Stacked copies of this part form the iron of a servo motor's stator, whose eight-pole rotor, 57 mm across, turns inside it at 3000 rpm. Each copy seats in a 98 H7 aluminium bore, passes over a 4 mm guide pin whose tip stands 46.4 mm from the axis, and carries its share of twelve coils, each with 28 turns of wire 1.22 mm thick over its enamel, wound by needle. Peak torque on one piece is 0.1 Nm, and 3.6 million are needed a year.

Eight poles at 3000 rpm give 200 Hz in the iron, so the sheet is thin: 0.5 mm M400-50A, coated with bonding varnish. At 3.6 million a year a progressive die is the natural tool.

- The bore is 58 mm, which leaves 0.5 mm round the rotor.
- There are twelve teeth, one for each coil, 8 mm wide with parallel sides. A slot has about 143 mm² and holds 56 wires of 0.985 mm² copper, a 39% fill.
- The 3 mm slot mouth admits the needle; tips 2 mm thick hold the winding in.
- The ring behind the slots is 5.4 mm deep at its thinnest, more than the half tooth of flux that it carries each way.
- The outside is 98.1 mm, held to ±0.05, so at 20 °C it always has some interference in the bore, 0.015 mm at the least. The aluminium outgrows the steel by about 0.0011 mm for each kelvin, so the loosest fit is gone some 14 K warmer; from there the retaining compound has to hold the iron and carry its heat.
- The pin's notch, 4.05 mm wide and 2.75 mm deep, lies behind a tooth and not behind a slot, where the ring is thinnest.

CAD program (CadQuery, mm):

```python
"""Stator lamination."""

from math import cos, radians, tan
import cadquery as cq

SHEET = 0.5
STATOR_D, STATOR_FIT, STATOR_BORE = 98, 0.1, 58  # shrunk in with a retaining compound for 200 C, which holds and carries the heat when the fit eases
SLOTS, TOOTH_W, SLOT_MOUTH, SLOT_FROM, SLOT_TO, SLOT_ROUND = 12, 8, 3, 31, 43.3, 1.5
HALF_SLOT = 180 / SLOTS
KEYING, KEYING_ROUND = (4.05, 2.7), 0.5  # each sheet's notch; together they make a keyway from end to end
LINER_ROUND = 0.5


def slope(degrees):
    return tan(radians(degrees))


def slot_half_width(reach):
    """Half a slot's width at that reach from the axis, between teeth with parallel sides."""
    return reach * slope(HALF_SLOT) - TOOTH_W / 2 / cos(radians(HALF_SLOT))


def slot():
    """One slot about the x axis, open to the bore."""
    side = [(SLOT_FROM, slot_half_width(SLOT_FROM)), (SLOT_TO, slot_half_width(SLOT_TO))]
    mouth = cq.Workplane("XY").center(STATOR_BORE / 2, 0).rect(6, SLOT_MOUTH).extrude(SHEET)
    return (
        cq.Workplane("XY")
        .polyline(side + [(x, -y) for x, y in side[::-1]])
        .close()
        .extrude(SHEET)
        .edges("|Z").edges("<X").fillet(LINER_ROUND)
        .edges("|Z").edges(">X").fillet(SLOT_ROUND)
        .union(mouth)
    )


part = cq.Workplane("XY").circle((STATOR_D + STATOR_FIT) / 2).circle(STATOR_BORE / 2).extrude(SHEET)

opening = slot()
for k in range(SLOTS):
    part = part.cut(opening.rotate((0, 0, 0), (0, 0, 1), (2 * k + 1) * HALF_SLOT))

notch = (
    cq.Workplane("XY")
    .center(0, STATOR_D / 2)
    .rect(KEYING[0], 2 * KEYING[1])
    .extrude(SHEET)
    .edges("|Z")
    .fillet(KEYING_ROUND)
)

result = part.cut(notch)
```
